Under this cover lie a pallet robot's computer and safety electronics, and on top of it rest the pallet's middle blocks.

Datum: x from the robot's middle, y rearward from the drive axle.
- It lies on a welded frame whose widest opening is 192 mm across, from x = -96 to 96. The frame ends at y = -563; in front of that, 34 mm are free under the deck.
- M5 threads at (0, -439), (0, -537), (±289, -439), (±108, -240) and (±108, 154).
- Side decks begin at x = ±312; a battery lid begins at y = 191.
- Two forks stand beside it at the same height. Their tops lie within x = ±144 to ±296 from y = -300 rearward, each with a 100 mm wide tab at x = ±220 that reaches forward to y = -316. They stray 1.2 mm sideways.
- A block, 100 mm wide and 145 mm long, presses with 1.1 kN. Sag there: 2 mm at most.
- Service staff take it off by hand; 300 a year.

Sag decides the sheet. Over the 192 mm opening, taking the 1.1 kN as a point load on a 145 mm strip, 4 mm steel sinks 1.0 mm and 3 mm steel 2.4 mm. So it is 4 mm S235, laser-cut, countersunk, chamfered and powder coated.

The forks give it the shape of a T. Across the control end it is 620 mm wide, which leaves 2 mm to each side deck. Behind y = -309 only a spine 260 mm wide runs back between the forks, 14 mm clear of each, and it stops 1 mm short of the battery lid.

The forks' tabs would run into the wide part's rear edge, so that edge has two notches. Each is 106 mm wide and 17 mm deep, which leaves 3 mm beside a tab and 10 mm in front of it.

Eight countersunk M5 screws hold it flush. It has no finger holes: an 11 mm hole beside a spine screw is too narrow for a finger, and it would start 6.5 mm outside the frame's opening, so the frame would close it from below. Staff lift the deck by the control end, which juts 45 mm past the frame with 34 mm free beneath.

The model, in CadQuery:

```python
"""Centre deck."""

import cadquery as cq

SIDES = (1, -1)  # right, left
CLEAR = {3: 3.4, 4: 4.5, 5: 5.5, 6: 6.6, 8: 9}  # clearance holes
SUNK_HEAD = 2.24  # ISO 10642 head, in screw diameters
DECK_T = 4
CENTRE_DECK_X, CENTRE_DECK_FRONT, CHANNEL_END, SPINE_X, SPINE_END, TAB_NOTCH = 310, -608, -309, 130, 190, (106, 17)
SPINE_SCREWS = [(s * 108, y) for y in (-240, 154) for s in SIDES]
CENTRE_DECK_SCREWS = [(0, -439), (0, -537), (289, -439), (-289, -439), *SPINE_SCREWS]
FORK_X = 220


def both_sides(half):
    """An outline that is symmetric about x = 0, from its half."""
    return [*half, *((-x, y) for x, y in reversed(half))]


half = [(CENTRE_DECK_X, CENTRE_DECK_FRONT), (CENTRE_DECK_X, CHANNEL_END), (SPINE_X, CHANNEL_END), (SPINE_X, SPINE_END)]
notches = (
    cq.Workplane("XY")
    .pushPoints([(s * FORK_X, CHANNEL_END) for s in SIDES])
    .rect(TAB_NOTCH[0], 2 * TAB_NOTCH[1])
    .extrude(DECK_T)
    .edges("|Z")
    .fillet(4)
)
deck = (
    cq.Workplane("XY")
    .polyline(both_sides(half))
    .close()
    .extrude(DECK_T)
    .edges("|Z")
    .fillet(4)
    .cut(notches)
    .faces(">Z")
    .workplane(origin=(0, 0, DECK_T))
    .pushPoints(CENTRE_DECK_SCREWS)
    .cskHole(CLEAR[5], SUNK_HEAD * 5, 90)
)

result = deck
```
